- Renewable gripping face for a bench vise with 100 mm jaws. Two per vise, so 6,000 a year.
- Datum: middle of the ledge on which it stands.
- Jaw: flat vertical seat, 100 mm wide, rising 17 mm above the ledge. The ledge is 6 mm deep. The two plates must meet before the iron below them does.
- Fixing: two M5 x 16 countersunk screws, 90° heads Ø11.2, at ±30 mm and 9 mm above the ledge. The jaw's threads are 11 mm deep. No head may touch the work.
- Load: 10 kN of grip, often on one end or a small part, plus hammer blows downward and slips of file and saw.
- It must bite on rough steel. Users change it with a hex key.

Files and saws will touch this face, so it must be hard: C45, hardened and tempered to about 50 HRC. I start from bright flat bar, and drill, countersink and serrate before hardening. Back and edges are ground afterwards so that it sits flat.

It is 100 x 18 x 8.5 mm. The height puts its top edge 1 mm above the iron, so a file meets hard steel first. The thickness puts the grip 2.5 mm in front of the ledge, so the plates close on each other.

The countersinks are 12.2 mm wide and sink the heads 0.5 mm below the face. On the middle line they leave 2.9 mm of steel above and below. The screws still reach about 8 mm into the jaw.

Crossed 90° grooves at 45°, 0.4 mm deep and 4 mm apart along the jaw, give a diamond pattern that bites in every direction.

The model, in FreeCAD:

```python
"""Jaw plate. The gripping face lies at z = 0, and y runs up from mid-height, 9 mm above the ledge."""

import FreeCAD as App
import Part
from FreeCAD import Vector

JAW_WIDTH = 100
PLATE_THICK, PLATE_HIGH = 8.5, 18
SCREW_HEAD = 11.2
SCREW_SPAN = 60
SCREW_CLEAR = 5.5
SCREW_SUNK = 0.5
TOOTH_PITCH, TOOTH_DEEP, TOOTH_COUNT = 4, 0.4, 29  # diamond serration

vee = [(0, -TOOTH_DEEP), (1, 1 - TOOTH_DEEP), (-1, 1 - TOOTH_DEEP)]
points = [Vector(x, -PLATE_HIGH, z) for x, z in vee]
profile = Part.Face(Part.makePolygon(points + points[:1]))
groove = profile.extrude(Vector(0, 2 * PLATE_HIGH, 0))

plate = Part.makeBox(
    JAW_WIDTH, PLATE_HIGH, PLATE_THICK, Vector(-JAW_WIDTH / 2, -PLATE_HIGH / 2, -PLATE_THICK)
)
for angle in (45, -45):
    tooth_cut = groove.rotated(Vector(0, 0, 0), Vector(0, 0, 1), angle)
    plate = plate.cut(
        [
            tooth_cut.translated(Vector((i - (TOOTH_COUNT - 1) / 2) * TOOTH_PITCH, 0, 0))
            for i in range(TOOTH_COUNT)
        ]
    )

sink_radius = SCREW_HEAD / 2 + SCREW_SUNK
for x in (-SCREW_SPAN / 2, SCREW_SPAN / 2):
    hole = Part.makeCylinder(SCREW_CLEAR / 2, PLATE_THICK + 2, Vector(x, 0, -PLATE_THICK - 1))
    # 90 degree countersink, as deep as its radius
    sink = Part.makeCone(0, sink_radius, sink_radius, Vector(x, 0, -sink_radius))
    plate = plate.cut(hole).cut(sink)

result = plate
Part.show(result)
```
